This roof covers the base of an outdoor three-pole circuit breaker; the poles stand on top of it. Positions are in mm from the middle of the frame, x to the right, y to the rear.

- The frame's top is 2,490 × 760.
- Poles stand at x = −1,010, −285 and 440. At each, a transformer measuring 202 × 318 (x × y) is lowered between bearers 214 apart.
- A plate then covers each opening, sealed by a ring of 380 inside diameter. Its M16 bolts, at ±140, ±195 from the pole, reach the bearers and pull with up to 2.5 kN each (1,420 N m/2/0.28 m).
- A tube, 50 outside and 46 inside, stands 190 right of each pole at y = 270. A rod moves in it.
- M16 lifting eyes: x = −590 and 905, y = ±345.
- Side-hinged doors 22 proud of the frame swing out, their tops 55 below the frame's top.
- Rain must run off clear of the doors.
- Limit: 3,000 × 1,100 overall. 200 a year.

One 3 mm sheet of S235 covers the whole frame, so there is no joint above the linkage. It is laser cut with all its holes, bent on a heavy brake, welded to the frame and painted.

The flat part overlaps the frame by 3 mm all round. From there four eaves slope down at 30° and reach 86 mm past the frame, well beyond the doors. Their lower edges end 45 mm below the frame's top, which leaves the swinging doors 10 mm. The corners are welded along the hips. Overall it measures 2,661 × 931 mm.

Each pole opening is 212 × 326 mm. The transformer passes with 5 mm to spare at the sides and 4 mm at front and rear, and the bearers stay covered. The corners have a radius of 30 mm for the seal's sake: square ones would reach 194 mm from the pole's axis, under a ring that starts at 190. Rounded, they end at 183.

The bolt and eye holes are 17.5 mm. The pole bolts clamp the sheet onto the bearers, which carry the load.

The model, in CadQuery:

```python
"""Roof."""

from math import cos, radians, sin
import cadquery as cq


def polar(radius, angle, centre=(0, 0)):
    return centre[0] + radius * cos(radians(angle)), centre[1] + radius * sin(radians(angle))


def corners(half_x, half_y, centre=(0, 0)):
    return [(centre[0] + i * half_x, centre[1] + j * half_y) for i in (-1, 1) for j in (-1, 1)]


POLE_PITCH = 725
POLE_X = (-POLE_PITCH, 0, POLE_PITCH)
SIDES = (-1, 1)  # front, rear
HALF_DEPTH = 380
LEG_X = (-960, -35, 950)  # heels of the legs
LEFT, RIGHT = LEG_X[0], 1530
ROOF_T = 3
ROOF_X = (LEFT + RIGHT) / 2
ROOF_MARGIN, ROOF_BEND, EAVE, EAVE_SLOPE, EAVE_LAP = 3, 10, 88, 30, 4.8
ROOF_HALF = ((RIGHT - LEFT) / 2 + ROOF_MARGIN, HALF_DEPTH + ROOF_MARGIN)
ROOF_OPENING = (212, 326)  # passes a transformer
BEARER_X, BEARER_GAUGE = 170, 30  # heel from the pole, holes from the heel
EYE_X, EYE_Y = (-305, 1190), 345
PLATE_BOLTS = corners(BEARER_X - BEARER_GAUGE, 195)
ROD_Y = 270
TUBE_D = 50
TUBE_WALL = 2
TUBE_X = 190
CLEARANCE = {4: 4.5, 5: 5.5, 6: 6.6, 8: 9, 10: 11, 12: 13.5, 16: 17.5}


def edge_planes(half_x, half_y):
    """For each edge of a flat: a plane whose u points outward and v up, and half the edge's length."""
    for angle, reach, half in ((0, half_x, half_y), (90, half_y, half_x), (180, half_x, half_y), (270, half_y, half_x)):
        yield cq.Plane((*polar(reach, angle), 0), (*polar(1, angle), 0), (*polar(1, angle - 90), 0)), half


def bend_down(plane, half, thick, radius, angle):
    """The bend that turns the edge of a flat down; the flat's underside is v = 0."""
    centre = (0, -radius)
    return (
        cq.Workplane(plane)
        .moveTo(0, 0)
        .lineTo(0, thick)
        .threePointArc(polar(radius + thick, 90 - angle / 2, centre), polar(radius + thick, 90 - angle, centre))
        .lineTo(*polar(radius, 90 - angle, centre))
        .threePointArc(polar(radius, 90 - angle / 2, centre), (0, 0))
        .close()
        .extrude(half, both=True)
    )


half_x, half_y = ROOF_HALF
root = polar(ROOF_BEND, 90 - EAVE_SLOPE, (0, -ROOF_BEND))
run, fall = polar(1, EAVE_SLOPE)
poles = [pole - ROOF_X for pole in POLE_X]

openings = (
    cq.Workplane("XY")
    .pushPoints([(x, 0) for x in poles])
    .rect(*ROOF_OPENING)
    .extrude(ROOF_T)
    .edges("|Z")
    .fillet(30)
)

roof = (
    cq.Workplane("XY", origin=(0, 0, ROOF_T))
    .rect(2 * half_x, 2 * half_y)
    .extrude(-ROOF_T)
    .pushPoints([(x + u, v) for x in poles for u, v in PLATE_BOLTS])
    .hole(CLEARANCE[16])
    .pushPoints([(x + TUBE_X, ROD_Y) for x in poles])
    .hole(TUBE_D - 2 * TUBE_WALL)
    .pushPoints([(x - ROOF_X, side * EYE_Y) for x in EYE_X for side in SIDES])
    .hole(CLEARANCE[16])
    .cut(openings)
)

for plane, half in edge_planes(half_x, half_y):  # four eaves, welded along the hips
    slope = cq.Plane(
        plane.toWorldCoords((*root, 0)),
        plane.xDir * run - plane.yDir * fall,
        plane.xDir * fall + plane.yDir * run,
    )
    top = half + EAVE_LAP
    eave = (
        cq.Workplane(slope)
        .polyline([(0, -top), (EAVE, -top - EAVE * run), (EAVE, top + EAVE * run), (0, top)])
        .close()
        .extrude(ROOF_T)
    )
    roof = roof.union(bend_down(plane, half, ROOF_T, ROOF_BEND, EAVE_SLOPE)).union(eave)

result = roof
```
